- Task: shield two hydraulic hoses from a crane hook that swings about on top of a grab, and give their clamps something to hold on to.
- Datum: top face of the cap's disc, midway between the hoses.
- The hoses are 22 mm in diameter and run upright, 46 mm either side of the middle, with their axes 18 mm behind this part's rear face.
- Each clamp is 50 mm wide, 30 mm high and 36 mm deep, centred 22 mm above the disc. Two M6 × 45 screws, 33 mm apart, enter from behind.
- The disc is 12 mm thick and has a slot of 40.3 × 10.3 mm under the middle of this part.
- Loads: knocks from the hook and tugs on the hoses. Outdoors.
- 60 a year.

A flat plate between hook and hoses is enough. It is laser-cut from 10 mm S355, which fits the disc's slot and gives the clamp screws a proper thread: 45 mm of screw less 36 mm of clamp leaves 9 mm in the plate, one and a half diameters.

The clamps span 142 mm over their outer edges, so the plate is 160 mm wide and covers them by 9 mm a side. At 102 mm high it shields the hoses well above the clamps, which end at 37 mm. The top corners are rounded to 3 mm.

A tab 40 mm wide and 10 mm deep drops into the disc and sets the plate for welding along its foot. The four M6 holes lie 22 mm up, at 29.5 and 62.5 mm either side of the middle. They are drilled and tapped after welding, and go right through so that water and dirt can't collect in them.

The model, in OpenSCAD:

```openscad
// Hose guard, drawn lying on its rear face, z = 0. The brief's datum is x = 0, y = 0; +y is up and +z points to the hook.

$fn = 96;

TAB_L = 40;
TAB_H = 10;
GUARD_W = 160;
GUARD_H = 102;
GUARD_T = 10;
CORNER_R = 3;
FEED_X = 46;
CLAMP_HOLES = 33;
CLAMP_RISE = 22;
CLAMP_SCREW_D = 6;
CLAMP_SCREWS = [for (s = [-1, 1], k = [-1, 1]) s * FEED_X + k * CLAMP_HOLES / 2];

eps = 0.01;

module guard_outline() {
    // plate, rounded at its top corners only
    hull() {
        translate([-GUARD_W / 2, 0])
            square([GUARD_W, GUARD_H - CORNER_R]);
        for (s = [-1, 1])
            translate([s * (GUARD_W / 2 - CORNER_R), GUARD_H - CORNER_R])
                circle(r = CORNER_R);
    }
    // tab, run up into the plate
    translate([-TAB_L / 2, -TAB_H])
        square([TAB_L, TAB_H + 1]);
}

difference() {
    linear_extrude(GUARD_T)
        guard_outline();
    for (x = CLAMP_SCREWS)
        translate([x, CLAMP_RISE, -eps])
            cylinder(d = CLAMP_SCREW_D, h = GUARD_T + 2 * eps);
}
```
